This plate closes the rear of a robot's connector box (IP54) and carries its connectors; it lies on a gasket against a 260 by 198 mm frame with 6 mm corners and M6 threads 118 mm either side of the middle at heights 14, 99 and 184 mm, and 38 mm either side at 8 and 190 mm. Seen from outside, with heights from the lower edge, it takes a power socket (74 mm left, height 62, insert 34 by 85, M4 screws 32 by 103 apart), a signal socket (74 right, 52, insert 34 by 65, screws 32 by 83), a round receptacle (middle, 44, barrel 28.6, M3 screws 29.4 square) and an M20 air fitting (middle, 98). Inside go a circuit board (48 right, 152, M3 screws 68 by 36), a battery clip (50 left, 152, two M4 68 apart) and an M6 earth screw (96 right, 114); 400 a year.

Nearly everything here is a hole in the right place, so a flat laser-cut plate does the job. I make it 5 mm thick in S355, so that it can be tapped: an M4 gets 1.25 diameters of thread and an M3 1.67. Eight M3, ten M4 and one M6 thread then replace loose nuts inside a closed box; only the air fitting needs one. All nineteen threads go right through the plate, so their screws go in with thread locker, which seals them.

The outline is the frame's, 260 by 198 mm with 6 mm corners. Ten 6.6 mm holes take the M6 screws, which stand no more than 85 mm apart and so press the gasket all round.

The cut-outs are 35 by 86 and 35 by 66 mm, which leaves 0.5 mm round each insert and 6.5 mm of steel above and below, up to the socket screws. The receptacle's barrel has a 30 mm hole and the air thread one of 20.4 mm.

The model, in CadQuery:

```python
"""Connector plate, where it stands on the robot: its lower edge lies at z = 6, so each z is 6 mm more than the brief's height; y runs to the left as seen from outside, and the outer face looks to -x."""

import cadquery as cq

GASKET_GAP = 1.2
CLEAR = {3: 3.4, 4: 4.5, 5: 5.5, 6: 6.6, 8: 9, 10: 11, 12: 13.5, 16: 17.5}
BLOCK_HALF = 130
BOX_END = -362
BOX_TOP = 204
BOX_FLOOR = 6
PANEL_T = 5
# y and z of a heavy-duty socket's middle, and the distance between its screws
POWER_SOCKET, SIGNAL_SOCKET = (74, 68, 103), (-74, 58, 83)  # sizes 16 B and 10 B
USER_Z = 50
AIR_Z = 104
USER_PITCH = 29.4
USER_HOLE = 30
BOARD_AT = (-48, 158)
BOARD_HOLES = (68, 36)
BATTERY_AT = (50, 158)
BOND_AT = {"plate": [(-96, 120)]}  # M6 for the wires that earth the box and its plate
SHEET = 3

PLATE_SCREWS = [(y, z) for y in (-118, 118) for z in (20, 105, 190)] + [(y, z) for y in (-38, 38) for z in (BOX_FLOOR + 8, BOX_TOP - 8)]
USER_SCREWS = [(u * USER_PITCH / 2, USER_Z + v * USER_PITCH / 2) for u in (-1, 1) for v in (-1, 1)]

PLATE_X, BULKHEADS = BOX_END - GASKET_GAP, (POWER_SOCKET, SIGNAL_SOCKET)
BOARD_SCREWS = [(BOARD_AT[0] + u * BOARD_HOLES[0] / 2, BOARD_AT[1] + v * BOARD_HOLES[1] / 2) for u in (-1, 1) for v in (-1, 1)]
SOCKET_SCREWS = [(y + u, z + v * screws / 2) for y, z, screws in BULKHEADS for u in (-16, 16) for v in (-1, 1)]
CLIP_SCREWS = [(BATTERY_AT[0] + u, BATTERY_AT[1]) for u in (-34, 34)]


def rounded_plate(y, z, width, height, r):
    """A plate of the panel's thickness with rounded corners, its middle at (y, z)."""
    return (
        cq.Workplane("YZ", origin=(PLATE_X - PANEL_T, 0, 0))
        .pushPoints([(y, z)])
        .rect(width, height)
        .extrude(PANEL_T)
        .edges("|X")
        .fillet(r)
    )


piece = rounded_plate(0, (BOX_FLOOR + BOX_TOP) / 2, 2 * BLOCK_HALF, BOX_TOP - BOX_FLOOR, 2 * SHEET)

for y, z, screws in BULKHEADS:
    piece = piece.cut(rounded_plate(y, z, 35, screws - 17, 3))

# Clearance holes and openings, then the tapped holes at the thread's size
for points, d in (
    (PLATE_SCREWS, CLEAR[6]),
    ([(0, USER_Z)], USER_HOLE),
    ([(0, AIR_Z)], 20.4),
    (BOARD_SCREWS + USER_SCREWS, 3),
    (SOCKET_SCREWS + CLIP_SCREWS, 4),
    (BOND_AT["plate"], 6),
):
    piece = piece.pushPoints(points).circle(d / 2).cutBlind(PANEL_T)

result = piece
```
